This is the front and main part of a toy robot's pelvis, which carries two tracks and a chest that all turn on it. Datum: the centre of the top face, on the vertical axis.

1. Top: the chest turns here on a flat land 11 × 8 mm, with a central peg 4 mm across and 0.7 mm high.
2. Sides: a track turns on each, 17 mm from the axis and 23 mm below the datum. Each track has a socket 4.3 mm across and 0.9 mm deep.
3. Behind each of the three faces sits a magnet, 8 × 3 mm, as close as is safe. It pulls with 2.6 N at the sides and 2.5 N at the top.
4. The table is 39.5 mm below the datum and must not be touched.
5. A lid closes the back and follows this part's outline.
6. The closed block must not fit a 31.7 mm bore, and must take a 110 N squeeze.
7. The two hips together must hold 5.7 mN·m by friction.
8. One side-moving core at most in the tool; 30,000 a year.

Three joint faces on one shell decide where it is split. I take it 4.5 mm past the axis, so all three magnets and the bearing lands lie on this side of the seam.

It is injection-moulded ABS, 1.2 mm thick, because the barrel, 35.5 mm across, is stiff by its curve. Across the hips it measures 34 mm, wider than the bore. The mould parts through the axis and the two hip pegs, so only the socket in the top needs a side pin.

Each hip has an upright land 20 × 6 mm, trimmed slightly at its foot by the lower cone. Its length puts friction far from the axis: 0.3 × 2.6 × 5.8 = 4.5 mN·m a side, a little less after the trim. The lands stand 0.15 mm proud, clear of the seam.

The foot ends 0.65 mm above the table. Each magnet slides into a slot with 0.8 mm walls, whose tops are welded to the lid. The skin under the socket is 0.9 mm.

The part in CadQuery (millimetres):

```python
"""Pelvis front."""

import math
import cadquery as cq

WAIST_Z = 39.5
FOOT_Z = 0.5  # the pelvis hangs clear of the table
HIP_X = 17  # from the pelvis's axis to the land that a track turns on
SHELL_WALL = 1.2  # chest and pelvis, which are stiff by their curve
DRAFT = 0.5  # the magnets' slots, their chambers, and the flats at the sides and ends
FRONT_DRAFT = 1.5
INSIDE_R = 0.6  # where walls meet inside
ROOT_R = 0.3  # at the roots of the chambers
MAGNET_D = 8
MAGNET_T = 3
MAGNET_PLAY = 0.2
SKIN = 0.9  # the plastic between a socket and its magnet; under a peg lies the full wall
POCKET_D = MAGNET_D + MAGNET_PLAY
STACK_PLAY = 0.3  # so that no magnet holds a weld open
SLOT_PLAY = 0.4  # at the mouth of a magnet's slot; the draft leaves about half of it at the magnet
SLOT_R = 0.4  # in its corners
CHAMBER_WALL = 0.8  # round that slot, at the seam
PEG_D, PEG_H = 4, 0.7
PEG_R = 0.2  # round its tip, and the lead-in of a socket
PEG_DRAFT = 5
SOCKET_D = PEG_D + 0.3
SOCKET_H = PEG_H + 0.2  # so that the land bears, and not the peg's tip
SOCKET_SKIN = SOCKET_H + SKIN  # from a face to the magnet under its socket
TRAP = 0.25  # a square rebate outside the land takes the flash, and leaves a hairline round the block's side
STEP_DRAFT = 2
RIDGE_H = 0.3  # energy directors melt flat in the weld; they are drawn as moulded, sunk in the face that they meet
RIDGE_W = 0.5  # in the middle of the land
RIDGE_TIP = 0.1


def lean(height, draft=DRAFT):
    """How far a drafted wall leans over that height."""
    return height * math.tan(math.radians(draft))


REAR_R, REAR_X = 20, 20.8
FRONT_R, FRONT_X = 13.7, -16.2
TRACK_SLOPE = math.degrees(math.asin((REAR_R - FRONT_R) / (REAR_X - FRONT_X)))  # of the centre line, with the sole on the table
HIP_Z = FRONT_R - FRONT_X * math.sin(math.radians(TRACK_SLOPE))
PELVIS_R = 17.75
FOOT_R = 13
PELVIS = [
    (FOOT_R, FOOT_Z, 0, 2),
    (FOOT_R, 3.8, 0, 1),
    (PELVIS_R, 8.3, 0, 3),
    (PELVIS_R, 29.5, 0, 3),
    (10.3, WAIST_Z, -0.4, 0),
]
SEAM_Z = MAGNET_D / 2 + MAGNET_PLAY + STACK_PLAY  # behind the axis
LAND_H = 0.15  # a land is flat, polished and without draft, and stands clear of the seam
SIDE_LAND = (20, 6)  # long and wide, at the hips
WAIST_LAND = (11, 11)  # on the pelvis
PEG_SKIN = LAND_H + lean(SEAM_Z) + SHELL_WALL  # from a land to the slot behind its peg, at the seam


class Joint:
    """A joint face, with its land, magnet and pilot."""

    def __init__(self, x, height, angle, land, thick=MAGNET_T, skin=PEG_SKIN, pilot="peg"):
        self.x, self.height, self.angle = x, height, angle
        self.land, self.thick, self.skin, self.pilot = land, thick, skin, pilot


PELVIS_FACES = [
    Joint(0, WAIST_Z, -90, WAIST_LAND, skin=SOCKET_SKIN, pilot="socket"),
    Joint(HIP_X, HIP_Z, 180, SIDE_LAND),
    Joint(-HIP_X, HIP_Z, 0, SIDE_LAND),
]
OVER = cq.Location((0, 0, 0), (1, 0, 0), 180)
INWARD = cq.Location((0, 0, 0), (0, 1, 0), 90)  # turns z into the block, at a joint face of chest or pelvis


def drafted(outline, height, draft):
    """The block that rises from an outline and narrows by the draft; a negative height goes down."""
    end = outline.offset2D(-lean(abs(height), draft), "intersection")[0]
    return cq.Solid.makeLoft([outline, end.moved(cq.Location((0, 0, height)))])


def bead(path, inset, z, width, height, tip):
    """A ridge on the plane at z, width at its foot and tip at its top; path(inset, z) gives the outline that it runs round."""
    outer = cq.Solid.makeLoft([path(inset - width / 2, z), path(inset - tip / 2, z + height)], True)
    inner = cq.Solid.makeLoft([path(inset + width / 2, z), path(inset + tip / 2, z + height)], True)
    return cq.Workplane(obj=outer).cut(cq.Workplane(obj=inner))


def director(path, wall, z):
    """The energy director in the middle of the weld land on a wall's top."""
    return bead(path, (TRAP + wall) / 2, z, RIDGE_W, RIDGE_H, RIDGE_TIP)


def peg():
    """The peg that stands on a land at z = 0."""
    return cq.Workplane().circle(PEG_D / 2).extrude(PEG_H, taper=PEG_DRAFT).faces(">Z").edges().fillet(PEG_R)


def socket(deep=SOCKET_H):
    """The room of a socket, sunk upward from a face at z = 0, with its lead-in."""
    mouth, floor = SOCKET_D / 2, SOCKET_D / 2 - lean(deep - PEG_R, PEG_DRAFT)
    return (
        cq.Workplane("XZ")
        .polyline([(0, -PEG_R), (mouth + 2 * PEG_R, -PEG_R), (mouth, PEG_R), (floor, deep), (0, deep)])
        .close()
        .revolve(360, (0, 0, 0), (0, 1, 0))
        .faces(">Z")
        .edges()
        .fillet(PEG_R)
    )


def rounded(width, height, radius, centre):
    """The outline of a rectangle with round corners."""
    outline = cq.Workplane(origin=centre).rect(width, height).val()
    return outline.fillet2D(radius, outline.Vertices())


def slot(far, inset, z):
    """The outline of a chamber whose magnet reaches far behind a joint face at x = 0, set in by inset; its mirror image lies outside the block."""
    return rounded(2 * (far + SLOT_PLAY - inset), MAGNET_D + SLOT_PLAY - 2 * inset, SLOT_R - inset, (0, 0, z))


def chamber(far, deep, thick=CHAMBER_WALL):
    """The block round a magnet's slot, from the seam at z = 0 down."""
    return cq.Workplane(obj=slot(far, -thick - lean(deep), -deep)).toPending().extrude(deep, taper=DRAFT)


def pocket(near, far, deep, seat, thick=CHAMBER_WALL):
    """The room of a magnet's slot, from the seam at z = 0 down, less the stop rib that ends at seat under the seam."""
    length = far - near + SLOT_PLAY
    outline = rounded(length, MAGNET_D + SLOT_PLAY, SLOT_R, (near + length / 2, 0, 0))
    rib = (
        cq.Workplane(origin=(0, 0, -deep))
        .rect(2 * (far + SLOT_PLAY) + thick, thick + 2 * lean(deep - seat))
        .extrude(deep - seat, taper=DRAFT)
    )
    return cq.Workplane(obj=outline).toPending().extrude(-deep, taper=DRAFT).cut(rib)


def chamber_director(far, start):
    """The energy director on a chamber's three walls, and the slot's lead-in; at x = start it runs into the director of the rim."""
    ridge = bead(lambda inset, z: slot(far, inset, z), -CHAMBER_WALL / 2, 0, CHAMBER_WALL, RIDGE_H, RIDGE_TIP)
    return ridge.intersect(cq.Workplane(origin=(start, 0, 0)).box(20, 20, 20, centered=(False, True, True)))


def section(rows, z=0):
    """Chest or pelvis cut along its axis, which is y, and z behind it; y = 0 is the waist face."""
    points = [(math.sqrt(r**2 - z**2), height - WAIST_Z) for r, height, _, _ in rows]
    sags = [-bulge * r / x for (r, _, bulge, _), (x, _) in zip(rows[1:], points[1:])]
    left = [(-x, y) for x, y in reversed(points)]
    outline = cq.Workplane().moveTo(*points[0])
    for end, sag in zip(points[1:] + left, sags + [0] + sags[::-1]):
        outline = outline.sagittaArc(end, sag) if sag else outline.lineTo(*end)
    face = cq.Face.makeFromWires(outline.close().val())
    for (r, y), (_, _, _, corner) in zip(points, rows):
        if corner:
            face = face.fillet2D(corner, [v for v in face.Vertices() if math.hypot(abs(v.X) - r, v.Y - y) < 1e-3])
    return face


def flats(rows, flat, inset):
    """The rectangle that the two side flats and the two ends of chest or pelvis enclose, set in by inset."""
    low, high = rows[0][1] - WAIST_Z, rows[-1][1] - WAIST_Z
    return cq.Workplane(origin=(0, (low + high) / 2, 0)).rect(2 * (flat - inset), high - low - 2 * inset).val()


def barrel(rows, inset=0):
    """The turned body, set in by inset."""
    face = section(rows)
    if inset:
        face = cq.Face.makeFromWires(face.outerWire().offset2D(-inset)[0])
    right = cq.Face.makeFromWires(cq.Workplane().rect(40, 100, centered=(False, True)).val())
    half = face.intersect(right).Faces()[0]
    return cq.Workplane(obj=half.outerWire()).toPending().revolve(360, (0, 0, 0), (0, 1, 0))


def shell_seam(rows, flat, inset, z):
    """The outline of chest or pelvis at the seam, set in by inset, at height z."""
    bounds = cq.Face.makeFromWires(flats(rows, flat, LAND_H + lean(SEAM_Z)))
    face = section(rows, SEAM_Z).intersect(bounds).clean().Faces()[0]
    return face.outerWire().offset2D(-inset)[0].moved(cq.Location((0, 0, z)))


def at_face(face, z=0):
    """The place of a joint face, with x into the block."""
    return cq.Location((face.x, face.height - WAIST_Z, z), (0, 0, 1), face.angle)


def blend(edges, mouth):
    """Those edges of a room that don't lie in its mouth, from left to right."""
    inner = [edge for edge in edges if abs(edge.Center().z - mouth) > 1e-3]
    return sorted(inner, key=lambda edge: [round(v, 2) for v in edge.Center().toTuple()])


def hollow(rows, flat, inset, mouth, draft):
    """The room in a shell, down from its mouth, where it lies inset inside the seam. Its corners at both end walls are round."""
    rows, deep = [(*rows[0][:3], 0), *rows[1:]], SEAM_Z + PELVIS_R
    # Behind the axis the inside runs straight out to the seam, so that the core draws.
    behind = cq.Workplane(obj=flats(rows, flat, -SHELL_WALL)).toPending().extrude(deep)
    room = barrel(rows, SHELL_WALL).union(behind)
    room = room.intersect(cq.Workplane(obj=drafted(shell_seam(rows, flat, inset, mouth), -deep, draft)))
    for end in ("<Y", ">Y"):
        room = room.newObject(blend(room.faces(end).edges().vals(), mouth)).fillet(INSIDE_R)
    return room


def chambered(room, blocks, mouth, radius):
    """That room less the chambers that stand in it, with round roots."""
    for block in blocks:
        old = cq.Compound.makeCompound([*room.edges().vals(), *block.Edges()])
        room = room.cut(cq.Workplane(obj=block))
        roots = [
            edge
            for edge in room.edges().vals()
            if cq.Vertex.makeVertex(*edge.positionAt(0.5).toTuple()).distance(old) > 1e-3
        ]
        room = room.newObject(blend(roots, mouth)).fillet(radius)
    return room


rows = PELVIS
flat = HIP_X
faces = PELVIS_FACES


def path(inset, z):
    """The pelvis's outline at the seam, set in by inset, at height z."""
    return shell_seam(rows, flat, inset, z)


deep, edge, seat = SEAM_Z + PELVIS_R, SEAM_Z - TRAP, SEAM_Z + POCKET_D / 2

part = cq.Workplane(obj=flats(rows, flat, LAND_H)).toPending().extrude(-deep, taper=DRAFT)
part = part.union(cq.Workplane(obj=flats(rows, flat, LAND_H)).toPending().extrude(edge, taper=DRAFT))
above = cq.Workplane(origin=(0, 0, edge)).box(50, 50, 10, centered=(True, True, False))
for face in faces:
    long, wide = face.land
    land = cq.Workplane(cq.Plane(at_face(face) * INWARD))
    land = land.slot2D(long, wide, 90) if long > wide else land.circle(long / 2)
    part = part.union(land.extrude(SHELL_WALL).cut(above))
part = part.intersect(barrel(rows))
part = part.union(cq.Workplane(obj=drafted(path(TRAP, edge), TRAP, STEP_DRAFT)))

blocks = [chamber(face.skin + face.thick, deep).val().moved(at_face(face, SEAM_Z)) for face in faces]
part = part.cut(chambered(hollow(rows, flat, SHELL_WALL, SEAM_Z, FRONT_DRAFT), blocks, SEAM_Z, ROOT_R))
inside = barrel(rows, SHELL_WALL)
for face in faces:
    room = pocket(face.skin, face.skin + face.thick, deep, seat).val().moved(at_face(face, SEAM_Z))
    part = part.cut(cq.Workplane(obj=room).intersect(inside))

part = part.union(director(path, SHELL_WALL, SEAM_Z))
for face in faces:
    ridge = chamber_director(face.skin + face.thick, PEG_SKIN - (SHELL_WALL - TRAP) / 2)
    part = part.union(cq.Workplane(obj=ridge.val().moved(at_face(face, SEAM_Z))))
    if face.pilot == "peg":
        part = part.union(cq.Workplane(obj=peg().val().moved(at_face(face) * INWARD * OVER)))
    else:
        part = part.cut(cq.Workplane(obj=socket().val().moved(at_face(face) * INWARD)))

result = part
```
